We need the piece that joins a robot's rear casters to its chassis and holds up the plate above. Datum: robot's middle at ground level, y rearward.

Caster plates bolt on from below at (±134, 163), their tops at height 108, M6 on 74 × 46. Each presses up with 150 N, 450 over a step. Chassis walls end in flanges at x ±42 to ±70, topped at 108, with M4 threads at (±50, 140/165/183). The top plate's underside is at 207; it brings 270 N and M4 screws at (±110, 88) and (±170, 88).

Dampers at x ±103 push rearward with 270 N at height 138; their forks need an upright face at y 104, with M4 threads at x ±103, heights 123 and 153. A battery strap crosses the middle and lands at (0, 123), on an M4 thread.

Two units stand on top: 156 × 96 at (−105, 169) and 140 × 90 at (115, 166), each on four M3 standoffs 5 mm in from its edges. The battery lead passes down through a snap bushing at (−8, 152), which needs a 22 mm hole. The rear cover takes M4 screws at (±178, 235), height 96. Docking presses its inner face, at y 242. Yearly need: 1,000.

A shelf over the casters and a wall up to the top plate can be one sheet. I laser cut and bend it from 4 mm galvanised steel.

The casters sit 64 mm outside the chassis walls. Over a step, 450 N × 64 mm is 29 N m. The flat shelf alone, 110 mm long, would see 98 MPa, against a typical yield of about 270.

Two wings, from x ±90 to ±190, rise to the top plate and end in 28 mm flanges with its threads. The same wings give the damper forks their upright face. Inward of x ±90 they continue as lips 24 mm high to x ±20, which stiffen the shelf across the walls and leave the strap its way.

The M6 caster screws get clinch nuts, pressed in after bending. Two lugs turned down at the rear take the cover's lower screws. A tongue 32 mm wide ends 0.8 mm short of the cover and backs it in the dock.

The part in CadQuery (millimetres):

```python
"""Rear bridge."""

import cadquery as cq

SIDES = (1, -1)
CLEARANCE = {3: 3.4, 4: 4.5, 5: 5.5, 6: 6.6, 8: 9}  # ISO 273, medium
WALL = 3
PLATE = 4
SHELF_Z, ROOF_Z = 108, 207  # rear bridge and top plate
SHELF_TOP = SHELF_Z + PLATE
END_Y = 245
LUG_Y, LUG_X, LUG_Z = 235, 178, 96
CASTER_X = 134
CASTER_Y = 163
CASTER_HOLES = (74, 46)
ROCKER_X = 103
SHOCK_FOOT = (91, 138)
MOUNT_LENGTH = 42
CHASSIS_HALF = 190
FLANGE = 28
WALL_SCREW_X = 50
WING_X = 90
WING_Y = 104
WING_LIP, WING_LIP_X, WING_LIP_R = 24, 20, 12  # the rear wings run on as low lips, across the walls
GROMMET_D, CLINCH_D = 22, 8.7
COMPUTER_SIZE = (140, 90, 34)
POWER_BOARD = (156, 96)
BOARD_EDGE = 5
BEND = 2 * PLATE  # outer radius; the inner radius is one thickness


def grid(x, y, dx, dy):
    return [(x + i * dx / 2, y + j * dy / 2) for i in SIDES for j in SIDES]


def corners(x, y, size):
    return grid(x, y, size[0] - 2 * BOARD_EDGE, size[1] - 2 * BOARD_EDGE)


def mirrored(points):
    """A whole outline from its half at +x."""
    return [*points, *[(-x, y) for x, y in reversed(points)]]


def holes(plane, origin, points, d):
    """Holes through one plate thickness, along the normal of the plane."""
    return cq.Workplane(plane, origin=origin).pushPoints(points).circle(d / 2).extrude(PLATE)


COMPUTER, POWER = (115, 166), (-105, 169)
STANDOFFS = [*corners(*COMPUTER, COMPUTER_SIZE), *corners(*POWER, POWER_BOARD)]
GROMMET = (-8, 152)
WALL_REAR = [(s * WALL_SCREW_X, y) for s in SIDES for y in (140, 165, 183)]
ROOF_SCREWS = [(s * x, 88) for s in SIDES for x in (110, 170)]
MOUNT_SCREWS = grid(0, SHOCK_FOOT[1], 2 * ROCKER_X, MOUNT_LENGTH - 12)
CASTER_SCREWS = [p for s in SIDES for p in grid(s * CASTER_X, CASTER_Y, *CASTER_HOLES)]
STRAP_SCREW = (0, 123)
COVER_SCREWS = [(s * LUG_X, LUG_Z) for s in SIDES]

# the tongue backs the cover in the dock
shelf = (
    cq.Workplane("XY", origin=(0, 0, SHELF_Z))
    .polyline(mirrored([(CHASSIS_HALF, WING_Y + 2 * PLATE), (CHASSIS_HALF, 222),
                        (16, 222), (16, END_Y - WALL - 0.8)]))
    .close()
    .extrude(PLATE)
)

# two lugs turned down from the shelf
lug_inner = LUG_X - 12
lugs = (
    cq.Workplane("YZ", origin=(lug_inner, 0, 0))
    .moveTo(LUG_Y - 30, SHELF_TOP)
    .lineTo(LUG_Y - BEND, SHELF_TOP)
    .tangentArcPoint((LUG_Y, SHELF_TOP - BEND), relative=False)
    .lineTo(LUG_Y, LUG_Z - 10)
    .lineTo(LUG_Y - PLATE, LUG_Z - 10)
    .lineTo(LUG_Y - PLATE, SHELF_TOP - BEND)
    .tangentArcPoint((LUG_Y - BEND, SHELF_Z), relative=False)
    .lineTo(LUG_Y - 30, SHELF_Z)
    .close()
    .extrude(CHASSIS_HALF - lug_inner)
    .mirror("YZ", union=True)
)

# two wings that carry the top plate
wing_back = WING_Y + PLATE
wing_foot = WING_Y + PLATE / 2 + 20
flange_end = wing_back - FLANGE
wings = (
    cq.Workplane("YZ", origin=(WING_LIP_X, 0, 0))
    .moveTo(wing_foot, SHELF_Z)
    .lineTo(WING_Y + BEND, SHELF_Z)
    .tangentArcPoint((WING_Y, SHELF_Z + BEND), relative=False)
    .lineTo(WING_Y, ROOF_Z - BEND)
    .tangentArcPoint((wing_back - BEND, ROOF_Z - PLATE), relative=False)
    .lineTo(flange_end, ROOF_Z - PLATE)
    .lineTo(flange_end, ROOF_Z)
    .lineTo(wing_back - BEND, ROOF_Z)
    .tangentArcPoint((wing_back, ROOF_Z - BEND), relative=False)
    .lineTo(wing_back, SHELF_Z + BEND)
    .tangentArcPoint((WING_Y + BEND, SHELF_TOP), relative=False)
    .lineTo(wing_foot, SHELF_TOP)
    .close()
    .extrude(CHASSIS_HALF - WING_LIP_X)
    .mirror("YZ", union=True)
)

wing_gap = (
    cq.Workplane("XY")
    .box(2 * WING_X, END_Y, ROOF_Z, centered=(True, False, False))
    .edges("|Y and <Z")
    .fillet(WING_LIP_R)
    .translate((0, 0, SHELF_Z + WING_LIP))
)

part = shelf.union(lugs).union(wings).cut(wing_gap)

for points, d in (
    ([STRAP_SCREW], 4),
    (STANDOFFS, 4.2),
    ([GROMMET], GROMMET_D),
    (CASTER_SCREWS, CLINCH_D),
    (WALL_REAR, CLEARANCE[4]),
):
    part = part.cut(holes("XY", (0, 0, SHELF_Z), points, d))

part = part.cut(holes("XY", (0, 0, ROOF_Z - PLATE), ROOF_SCREWS, 4))
part = part.cut(holes("XZ", (0, LUG_Y, 0), COVER_SCREWS, 4))
part = part.cut(holes("XZ", (0, wing_back, 0), MOUNT_SCREWS, 4))

result = part
```
